- Closes a hand hole in a machine's steel column, through which a fitter reaches an air connection inside.
- The column is upright, 219 outside with a 10 mm wall. Datum: centre of the hand hole, which is 90 in diameter.
- The column has two M6 threads, 58 above and 58 below the datum.
- Room on the column: a rib begins 83 above the datum, and a switch bracket ends 165 below it.
- It carries no load. It keeps grinding dust and fingers out, and comes off a few times a year with a hand tool.
- 60 needed a year.

A cover without load can be thin sheet, but it must lie close on a round column to keep dust out. So it is 1.5 mm DC01, cut flat by laser with its holes and rolled to the column's radius of 109.5.

It is 140 high, which laps the hole by 25 above and below and stays 13 under the rib. Round the column it covers 63°, about 120 of arc. The hole takes up 93 of that, so some 14 mm of lap is left on each side.

Two 7 mm holes at ±58 take M6 button screws. They lie on the vertical centre line, where rolling leaves the sheet straight, so the heads sit flat along it. Powder paint protects it.

The part in build123d (millimetres):

```python
"""Column hatch. Z is the column's axis; the centre of the hand hole lies toward +X, at z = 70."""

import math
from build123d import *

COLUMN_D = 219
HATCH = (120, 140)
HATCH_SCREWS = 116
COVER_T = 1.5
HATCH_HOLES, HATCH_WRAP = [(HATCH_SCREWS / 2, 0), (-HATCH_SCREWS / 2, 0)], round(math.degrees(2 * HATCH[0] / COLUMN_D))


def rolled(radius, high, wrap):
    """A sheet rolled about the z axis, its middle toward +X, standing on z = 0."""
    with BuildPart() as part:
        with BuildSketch(Plane.XZ.rotated((0, 0, -wrap / 2))):
            with Locations((radius, 0)):
                Rectangle(COVER_T, high, align=Align.MIN)
        revolve(axis=Axis.Z, revolution_arc=wrap)
    return part.part


with BuildPart() as part:
    add(rolled(COLUMN_D / 2, HATCH[1], HATCH_WRAP))
    with Locations(*[Plane((COLUMN_D / 2 + COVER_T, 0, HATCH[1] / 2 + z), z_dir=(1, 0, 0)) for z, _ in HATCH_HOLES]):
        Hole(7 / 2)

result = part.part
```
